We need the piece that locates the top frame of a plastering machine on its two masts. It hangs under a steel beam, 60 wide and 30 deep, and drops into the open top of a mast.

The mast is 60 mm square tube with a 2 mm wall. Its bore is 56 nominal, but can close to 53.3 between hollow sides and weld bead. One wall, the one facing the other mast, has a 6.4 mm hole for an M6 screw, 20 mm below the mast's top. The beam rests on that top.

When the jacks are released with the load still hanging, the frame tries to tip, and the screw sees 0.8 kN. Under the lowest ceiling the frame can be lifted only 43 mm: the jacks let it down by 55, but the base's sprung castors then raise it by 12. Site use; 600 a year.

The bore decides the section. A 50 x 50 x 3 stock tube leaves 3.3 mm in the tightest mast, so it always drops in. Such a loose fit cannot centre the frame, so I set the tube 3 mm off the mast's axis, where one wall lies flat against the drilled wall and the screw draws the two together.

Three threads in a 3 mm wall are few for a screw that is undone at every move. The wall therefore gets an 8.7 mm hole for a self-clinching M6 nut, 20 mm from the end.

The length is 40 mm, which leaves only 3 of the 43 mm of lift. It is sawn from S235, drilled in a jig and welded to the beam on its three free sides; the fourth has no room for a bead. Two of the beads have a mast wall 3 mm beside them, and 1.6 mm in the tightest mast. They are ground down to 1.5 mm, or the beam would stand on them and the screw would miss its nut. The ends have a 0.4 mm chamfer.

The model, in FreeCAD:

```python
"""Top spigot. Welded to the beam on its three free sides.

z runs up from its lower end to the beam, and y points to the other mast.
"""

import FreeCAD as App
import Part
from FreeCAD import Vector

TO_LEFT = Vector(0, 1, 0)
CLINCH_D = {5: 6.4, 6: 8.7}
SPIGOT = 50
SPIGOT_WALL = 3
TOP_SPIGOT_L = 40
TUBE_BREAK = 0.4
TOP_SCREW_Z = 20


def rounded_bar(w, h, r, length):
    bar = Part.makeBox(w, h, length, Vector(-w / 2, -h / 2, 0))
    upright = [e for e in bar.Edges if abs(e.CenterOfMass.z - length / 2) < 0.01]
    return bar.makeFillet(r, upright)


def box_tube(w, h, wall, length):
    outer = rounded_bar(w, h, 2 * wall, length)
    inner = rounded_bar(w - 2 * wall, h - 2 * wall, wall, length)
    return outer.cut(inner)


TOP_SPIGOT_HOLES = [TOP_SPIGOT_L - TOP_SCREW_Z]
size = SPIGOT
wall = SPIGOT_WALL
length = TOP_SPIGOT_L
holes = TOP_SPIGOT_HOLES
d = CLINCH_D[6]

tube = box_tube(size, size, wall, length)
ends = [f for f in tube.Faces if abs(f.normalAt(0, 0).z) > 0.9]
tube = tube.makeChamfer(TUBE_BREAK, [edge for end in ends for edge in end.OuterWire.Edges])
for z in holes:
    tube = tube.cut(Part.makeCylinder(d / 2, wall, Vector(0, size / 2 - wall, z), TO_LEFT))

result = tube
Part.show(result)
```
